The wearer grips and turns this ring by 9° to take a prosthetic hand off its socket. Heights count from the face of the ball cage on which it lies.

- It turns the cage through six posts of 2.4 mm, on a 15 mm radius, every 60° from 30°. The hub inside is 27.5 mm across.
- A fixed disc of 40.6 mm lies from 1.2 to 3.2 mm. At 78° and 168° it has sprung teeth, 5.3 mm wide, that reach out to a radius of 23.2 mm and must lock the ring. The teeth's spring arms run round the disc, out to a radius of 22.4 mm.
- A button lies on each tooth, centred at 3.6 mm: 4 mm stem, 3 mm long over all, with an inner flange of 4.8 × 0.5 mm. It must stay captive, stand 1.2 mm proud and push the tooth in by that much.
- The hand turns at the wrist while the ring stays. Its skirt of 43.8 mm starts at 3.4 mm, and its covers at 8.5 mm.
- Turning takes up to 13 N at the rim, with damp fingers. Locked, it resists 1.5 N m.
- 250 a year.

The teeth and buttons set the diameters. A bore of 45.2 mm clears the skirt by 0.7 mm and the teeth's arms by 0.2 mm, and lets each tooth stand 0.6 mm deep in a pocket. Pressed in by 1.2 mm, the tooth leaves its pocket. The outside is 50 mm, so that a button 3 mm long stands 1.2 mm proud.

The pockets are 6.6 mm wide and open at the top, where the teeth enter. They reach a radius of 23.7 mm, and the 1.3 mm of wall outside them keeps the button's flange in. The tooth has 0.5 mm of play on its locking side, about 1.3° of turn.

An inward flange 1.1 mm thick fits the 1.2 mm gap under the disc, and its six notches of 2.5 mm take the posts. At 8.1 mm high, the cuff stays 0.4 mm off the covers. A diamond knurl, 0.25 mm deep, gives grip to damp fingers.

The ring is turned from 6061, milled for notches and pockets, and anodised black.

CAD program (FreeCAD, mm):

```python
"""Cuff. The face of the ball cage, from which the brief counts heights, is at z = 15."""

import math
import FreeCAD as App
import Part
from FreeCAD import Vector

LEAD_IN = 0.3
RACE_D = 27.5
CAGE_PLAY = 0.1
POST_D = 2.4
POST_R = 15
POST_COUNT = 6
POST_START = 30
DISC_D = 40.6
PAWL_ANGLES = (78, 168)
TOOTH_R = 23.2
LOCK_POCKET_W = 6.6
LOCK_POCKET_R = 0.8
BUTTON_D = 4
BUTTON_FLANGE_T = 0.5
BUTTON_STROKE = 1.2
BUTTON_Z = 18.6
CUFF_D, CUFF_BOTTOM, CUFF_TOP = 50, 15, 23.5
KNURL_COUNT, KNURL_ROWS, KNURL_W, KNURL_DEPTH = 96, 7, 1.3, 0.25  # diamond knurl
CUFF_BORE, CUFF_SEAM, CUFF_FLANGE = 45.2, 0.4, 1.1  # it turns clear of the hand's skirt and covers

ORIGIN, Z_AXIS = Vector(0, 0, 0), Vector(0, 0, 1)


def polar(r, angle):
    return r * math.cos(math.radians(angle)), r * math.sin(math.radians(angle))


def spun(points):
    """The face of a turned piece's half section, from (diameter, z) points, ready to revolve about z."""
    corners = [Vector(d / 2, 0, z) for d, z in points]
    return Part.Face(Part.makePolygon(corners + corners[:1]))


CUFF_FLOOR = CUFF_BOTTOM + CUFF_FLANGE
BUTTON_L = CUFF_D / 2 + BUTTON_STROKE - TOOTH_R
CUFF_MOUTH, CUFF_NOTCH_D, CUFF_RIM = RACE_D + CAGE_PLAY, POST_D + CAGE_PLAY, CUFF_TOP - CUFF_SEAM


def cuff_profile():
    return [(CUFF_MOUTH, CUFF_BOTTOM), (CUFF_D - 1.6, CUFF_BOTTOM), (CUFF_D, CUFF_BOTTOM + 0.8), (CUFF_D, CUFF_RIM - LEAD_IN), (CUFF_D - 2 * LEAD_IN, CUFF_RIM), (CUFF_BORE + 2 * LEAD_IN, CUFF_RIM),
            (CUFF_BORE, CUFF_RIM - LEAD_IN), (CUFF_BORE, CUFF_FLOOR), (CUFF_MOUTH, CUFF_FLOOR)]


def post_notches():
    """The notches for the cage's posts, open towards the mouth."""
    inner, half, z = POST_R - POST_D, CUFF_NOTCH_D / 2, CUFF_BOTTOM
    a, b = Vector(inner, -half, z), Vector(POST_R, -half, z)
    c, d = Vector(POST_R, half, z), Vector(inner, half, z)
    outline = Part.Wire([
        Part.LineSegment(a, b).toShape(),
        Part.Arc(b, Vector(POST_R + half, 0, z), c).toShape(),
        Part.LineSegment(c, d).toShape(),
        Part.LineSegment(d, a).toShape(),
    ])
    notch = Part.Face(outline).extrude(Vector(0, 0, CUFF_FLANGE))
    return [notch.rotated(ORIGIN, Z_AXIS, POST_START + 360 * k / POST_COUNT) for k in range(POST_COUNT)]


def lock_pockets():
    """The pockets for the pawls' teeth and the buttons' flanges. They are open at the top, where the teeth go in."""
    floor, half = TOOTH_R + BUTTON_FLANGE_T, LOCK_POCKET_W / 2
    pocket = Part.makeBox(floor - DISC_D / 2, LOCK_POCKET_W, CUFF_TOP, Vector(DISC_D / 2, -half, CUFF_FLOOR))
    pocket = pocket.makeFillet(LOCK_POCKET_R, [e for e in pocket.Edges if e.BoundBox.ZLength > CUFF_TOP / 2])
    return [pocket.rotated(ORIGIN, Z_AXIS, a) for a in PAWL_ANGLES]


KNURL_STEP = math.pi * CUFF_D / KNURL_COUNT / 2
KNURL_Z = [(CUFF_BOTTOM + CUFF_TOP) / 2 + KNURL_STEP * (k - (KNURL_ROWS - 1) / 2) for k in range(KNURL_ROWS)]

corners = [Vector(CUFF_D / 2 + KNURL_DEPTH / 10, *polar(0.55 * KNURL_W, 90 * k)) for k in range(4)]
diamond = Part.makeLoft([Part.makePolygon(corners + corners[:1]), Part.Vertex(CUFF_D / 2 - KNURL_DEPTH, 0, 0)], True, True)

cuff = spun(cuff_profile()).revolve(ORIGIN, Z_AXIS, 360)
for notch in post_notches():
    cuff = cuff.cut(notch)
for pocket in lock_pockets():
    cuff = cuff.cut(pocket)
for a in PAWL_ANGLES:
    cuff = cuff.cut(Part.makeCylinder(BUTTON_D / 2, BUTTON_L, Vector(*polar(TOOTH_R, a), BUTTON_Z), Vector(*polar(1, a), 0)))
cuff = cuff.removeSplitter()

diamonds = []
for k, z in enumerate(KNURL_Z):
    raised = diamond.translated(Vector(0, 0, z))
    for n in range(KNURL_COUNT):
        diamonds.append(raised.rotated(ORIGIN, Z_AXIS, (180 * k + 360 * n) / KNURL_COUNT))
cuff = cuff.cut(Part.makeCompound(diamonds))

result = cuff
Part.show(result)
```
